A drone's folding arm is held up on the ground by a hand-screwed lock, and this is the piece that draws the joint together. In flight thrust closes the joint, so the lock only carries the arm's weight: 10 N m about a pin 65 mm below the lock.

The two halves of the joint form one upright stub when closed. Datum is the stub's top face, 16 mm across. From there it widens at 45° to 21 mm across, 2.5 mm down. A lever with an M5 stud, 16 mm long, screws into a thread that starts at the datum. Its head is 13 mm across, and its handle sweeps 1 mm above the head's seat.

Four turns must free the arm, and the piece has to rise with the lever. A hand gives about 2 N m. Spray and grit reach it. Six per craft make 600 a year.

I turn the piece from 6061 bar as a shallow cup, 30 mm across and 9 mm high. A 45° hollow cone, 20 mm wide at its mouth, sits on the stub. Its roof clears the stub's top by 0.6 mm, so the cone always seats first.

The cup turns with the lever, so its cone rubs on the stub at a mean radius of 9 mm. At a friction of 0.15 that takes 0.15 × 9/sin 45° = 1.9 N mm for each newton of pull, and the M5 thread takes another 0.5 N mm, so 2 N m gives 2000/2.4, about 0.8 kN. The 45° faces turn that into 0.8/π, roughly 0.26 kN between the halves before friction along the slope, while the arm's weight needs 10/0.065 = 154 N. That squeeze is 1.7 times what the weight needs, but 0.15 takes greased cones. Dry or gritty ones, at 0.25 or more, leave 0.16 kN or less, so the cones are wiped clean and lightly greased before locking. Should the squeeze still fall below 154 N, the joint can work slightly but the arm can't drop: its weight then pulls the stud with at most 154π, about 0.5 kN, and an M5 thread doesn't run back under pull.

The cone overlaps the stub by 2 mm. Four turns lift it 3.2 mm, which frees the arm. A 12 mm neck carries the lever's head 7 mm above the stub and keeps the handle off the rim; 9 mm of stud stays in the thread. The plain 5 mm bore is bonded to the stud, so the cup lifts with the lever.

The part in build123d (millimetres):

```python
"""Lock cap. Its hollow cone draws the two halves of the joint's stub together.

z = 0 is the cone's mouth, 2 mm below the stub's top face when locked, and z points up to the lever.
CONE_TOP and LOCK_Z are the heights of the stub's top and of this mouth above the arm's axis.
"""

from build123d import *

CONE_R = 10.5
CONE_TOP = 34
CONE_EDGE = 2.5
LOCK_Z = 32
LOCK_R = 15
LOCK_H = 9


def turned(profile, mode=Mode.ADD, at=Plane.XY):
    """Revolves the (radius, z) corners about the plane's z."""
    face = Face(Wire.make_polygon([(r, 0, z) for r, z in profile]))
    add(at.location * Solid.revolve(face, 360, Axis.Z), mode=mode)


LOCK_MOUTH_R = CONE_R - CONE_EDGE + CONE_TOP - LOCK_Z
LOCK_PROFILE = [(2.5, 2.6), (LOCK_MOUTH_R - 2.6, 2.6), (LOCK_MOUTH_R, 0), (LOCK_R - 3, 0), (LOCK_R, 3), (LOCK_R, 4.5), (6, 5.5), (6, LOCK_H), (2.5, LOCK_H)]

with BuildPart() as cap:
    turned(LOCK_PROFILE)

result = cap.part
```
